- Cools a network card's controller (15 W) and core regulator (3.5 W) and carries the fan. Under 70 g.
- Datum: controller's centre on the board; x toward the card's rear, y up.
- Controller lid 22 square, z 2.6, under a 0.5 pad. Regulator 16 square at x 26, z 1.9, with a soft 1.5 pad to be squeezed to 1.2.
- Fan centred at y 1.4: wheel 46 across, 8.5 high with its motor, air drawn from above. The motor's legs take three M1.6 screws at radius 15.5, at 30, 150 and 270 degrees, 1.8 deep. Four 0.6 wires leave toward +y, then to a plug at x 73.5.
- Four screws on a 42.5 square: shoulder 3.2, head 5.8, underside at z 11.6. Springs under the heads, 5.6 across and 6.2 long as fitted, give 11 N each.
- Room: x -30 to 71, y -28 to 31, z up to 14.47.
- 10,000 a year.

Fan and fins must share the same height, so the fan sits in a round pocket cut into the fins. Extruded 6063 aluminium gives about 50 g; copper would be over 160.

The section is 56 mm wide with a 2.5 mm base at z 3.1, which meets the controller's pad and leaves the regulator its 1.2 mm. Nineteen fins, 8 mm tall at 3.05 mm pitch, taper from 1.1 to 0.7 mm with round roots, to suit the extrusion die. It is sawn to 94 mm.

The pocket is 51 mm across, 2.5 mm clear of the wheel. Its floor at z 4.9 puts the wheel's top at 13.4, under the fin tips at 13.6, and leaves 1.8 mm of metal, five turns of M1.6 thread.

Two bays at z 5.4 seat the springs at their fitted length. The 3.6 mm holes leave the shoulders 0.4 mm of play, so the sink can settle flat. An 11.5 mm gap in the upper fins lets the wires out.

The part in CadQuery (millimetres):

```python
"""Main heat sink, in the card's own axes: the brief's datum, the controller's centre on the board, lies at x 92.5, y 37.6 (CHIP), z 0."""

import cadquery as cq

CARD_H = 68.9
CHIP = (92.5, 37.6)
CHIP_H = 2.6
PAD_T = 0.5
SINK_X0, SINK_X1, SINK_Z, ROOT_Z, FIN_TOP = 64, 158, CHIP_H + PAD_T, 5.6, 13.6
FINS, FIN_Y, FIN_PITCH, FIN_ROOT, FIN_TIP, ROOT_R = 19, 12.6, 3.05, 1.1, 0.7, 0.5
TIP_R = 0.3
FAN, POCKET_D, POCKET_Z = (CHIP[0], 39), 51, 4.9
BAYS, BAY_Z, BAY_R, LEAD_GAP = [(13.35, 21), (53, 63.7)], 5.4, 3, 11.5
SPRUNG_PITCH, SPRUNG_HOLE = 42.5, 3.6
LEG_R = 15.5
LEG_ANGLE = 30
FAN_THREAD = 1.6

SINK_Y0, SINK_Y1 = FIN_Y - FIN_ROOT / 2, FIN_Y + (FINS - 1) * FIN_PITCH + FIN_ROOT / 2


def main_sink_section():
    """Extruded along X: tapered fins, their roots and tips still sharp."""
    corners = [(SINK_Y0, SINK_Z)]
    for k in range(FINS):
        y = FIN_Y + k * FIN_PITCH
        corners += [(y - FIN_ROOT / 2, ROOT_Z), (y - FIN_TIP / 2, FIN_TOP), (y + FIN_TIP / 2, FIN_TOP), (y + FIN_ROOT / 2, ROOT_Z)]
    return corners + [(SINK_Y1, SINK_Z)]


sink = (
    cq.Workplane("YZ", origin=(SINK_X0, 0, 0))
    .polyline(main_sink_section())
    .close()
    .extrude(SINK_X1 - SINK_X0)
)

# Round the fin tips, then the roots between the fins
sink = sink.edges("|X and >Z").fillet(TIP_R)
between_fins = cq.selectors.BoxSelector(
    (SINK_X0, SINK_Y0 + 0.1, ROOT_Z - 0.1), (SINK_X1, SINK_Y1 - 0.1, ROOT_Z + 0.1)
)
sink = sink.edges("|X").edges(between_fins).fillet(ROOT_R)

# Bays either side of the fan, and the gap for its lead
for y0, y1 in BAYS:
    bay = (
        cq.Workplane("XY", origin=(FAN[0], (y0 + y1) / 2, BAY_Z))
        .rect(POCKET_D, y1 - y0)
        .extrude(FIN_TOP)
        .edges("|Z")
        .fillet(BAY_R)
    )
    sink = sink.cut(bay)

lead_gap = (
    cq.Workplane("XY", origin=(FAN[0], (FAN[1] + CARD_H) / 2, BAY_Z))
    .rect(LEAD_GAP, CARD_H - FAN[1])
    .extrude(FIN_TOP)
)
sink = sink.cut(lead_gap)

# Fan pocket
pocket = cq.Workplane("XY", origin=(*FAN, POCKET_Z)).circle(POCKET_D / 2).extrude(FIN_TOP)
sink = sink.cut(pocket)

# Holes for the sprung screws and the fan legs
sprung_holes = (
    cq.Workplane("XY", origin=(*CHIP, 0))
    .rarray(SPRUNG_PITCH, SPRUNG_PITCH, 2, 2)
    .circle(SPRUNG_HOLE / 2)
    .extrude(FIN_TOP)
)
leg_holes = (
    cq.Workplane("XY", origin=(*FAN, 0))
    .polarArray(LEG_R, LEG_ANGLE, 360, 3)
    .circle(FAN_THREAD / 2)
    .extrude(FIN_TOP)
)

result = sink.cut(sprung_holes).cut(leg_holes)
```
